On a moulded acetal pulley with 20 teeth of 10 mm pitch, one side is open so that it can be moulded, and this part must keep the polyurethane belt from running off there. Measured from the end face of the toothed rim, the belt's edge normally runs 1.5 mm inside; on the pulley its band lies between 61.8 and 65.8 mm diameter, and it pulls with up to 75 N at stall. The pulley offers a plain spigot 54.8 mm across, with a 1.4 mm wall, standing 3.3 mm out from that face; everything runs flooded with sandy pool water, and 30,000 are needed a year.

A flat ring is enough, and acetal suits it: it doesn't corrode, it slides on polyurethane, and it matches the pulley. The ring is 2.2 mm thick and 66.7 mm across, so it stands 0.4 mm above the band's back and covers its whole edge. The face toward the belt falls back by 0.6 mm over the outer 2 mm, which leads a wandering belt in again.

The bore clears the spigot by 0.05 mm all round. On the outer side it opens in a countersink 0.85 mm wide and 1.3 mm deep. The spigot stands about 1.1 mm proud of the ring, and that length is hot-formed outward: it fills the countersink, and the rest stays as a flat head over the spigot's wall and the countersink, no wider than these and about 0.4 mm proud of the ring's outer face. This locks the ring without screws or glue. The shape has no undercut, so a plain two-part mould makes it.

The part in CadQuery (millimetres):

```python
"""Drive flange, drawn about the x axis. Its belt-side face, which seats on the end face of the toothed rim, lies at x = 198; +x points away from the belt."""

import math
import cadquery as cq

RING_X = 198
FLANGE_T = 2.2
SWAGE = (0.9, 1.4)
BELT_PITCH = 10
DRIVE_TEETH = 20
CORD_DEPTH = 0.92
TOOTH_H = 2.5


def pitch_radius(teeth):
    return teeth * BELT_PITCH / (2 * math.pi)


def ring_seat(teeth):
    return pitch_radius(teeth) - CORD_DEPTH - TOOTH_H - 1


teeth = DRIVE_TEETH

r, bore, (out, deep), back = pitch_radius(teeth), ring_seat(teeth) + 0.05, SWAGE, RING_X + FLANGE_T
ring = (
    cq.Workplane("XY")
    .polyline([
        (RING_X, bore),
        (RING_X, r - 0.5),
        (RING_X + 0.6, r + 1.5),
        (back, r + 1.5),
        (back, bore + out - 0.05),
        (back - deep + 0.08, bore),
    ])
    .close()
    .revolve(360, (0, 0, 0), (1, 0, 0))
)

result = ring
```
